We need a neck that leads a robot's harness out through the roof of its iron base. The roof is 18 mm thick with a 40.5 mm hole, and an M40 × 1.5 locknut, 7 high, goes on from below. Take the hole's axis at the roof's top as datum.

Nine cables and air tubes pass through, up to 6 mm thick, on a 23 mm circle. Their plugs, up to 18 mm wide plus a latch, are drawn through first. A rubber grommet, 35.5 in diameter and 10 high, is squeezed into the mouth and grips the leads.

The robot's arm swings past: from 29 mm above the roof upwards, its flank comes within 26.9 mm of the axis. Leads must not be chafed or caught there. Dry factory air, no load but the pull of the leads. 400 a year.

Black acetal rod, turned, bored and threaded: it is smooth against cable jackets, cuts a clean thread, and 400 a year would not repay a mould.

The bore is 34 mm. It passes the plugs and squeezes the 35.5 mm grommet by 1.5 mm, and about 2 mm of wall remains under the M40 thread. The spigot is 26 long, enough for the 18 mm roof and the 7 mm nut with 1 mm to spare. Only its last 13 mm are threaded, so the thread starts inside the roof and the nut can pull tight.

Above the roof the neck is 49 in diameter, which gives it a shoulder to sit on and leaves 2.4 mm to the passing arm. It is 42 high, so its wall still guards the leads 13 mm above the level where the arm's flank begins. The outer top edge is rounded to 3 mm, and both ends of the bore are chamfered for leads and grommet.

The model, in build123d:

```python
"""Cable entry."""

from build123d import *

ENTRY_D = 49
ENTRY_H = 42
ENTRY_EDGE = 3
ENTRY_SPIGOT = 26
FITTING_THREAD = 40
FITTING_BORE = 34


def section(points):
    """Half of a turned section, as (radius, z)."""
    with BuildSketch(Plane.XZ) as half:
        with BuildLine():
            Polyline(*points, close=True)
        make_face()
    return half.sketch


def entry_profile():
    bore, spigot, r, c = FITTING_BORE / 2, FITTING_THREAD / 2, ENTRY_D / 2, 1
    return [(bore + c, ENTRY_H), (r, ENTRY_H), (r, 0), (spigot, 0), (spigot, c - ENTRY_SPIGOT), (spigot - c, -ENTRY_SPIGOT),
            (bore + c, -ENTRY_SPIGOT), (bore, c - ENTRY_SPIGOT), (bore, ENTRY_H - c)]


with BuildPart() as entry:
    revolve(section(entry_profile()), Axis.Z)
    fillet(entry.edges().filter_by(GeomType.CIRCLE).group_by(Axis.Z)[-1].sort_by(SortBy.RADIUS)[-1], ENTRY_EDGE)

result = entry.part
```
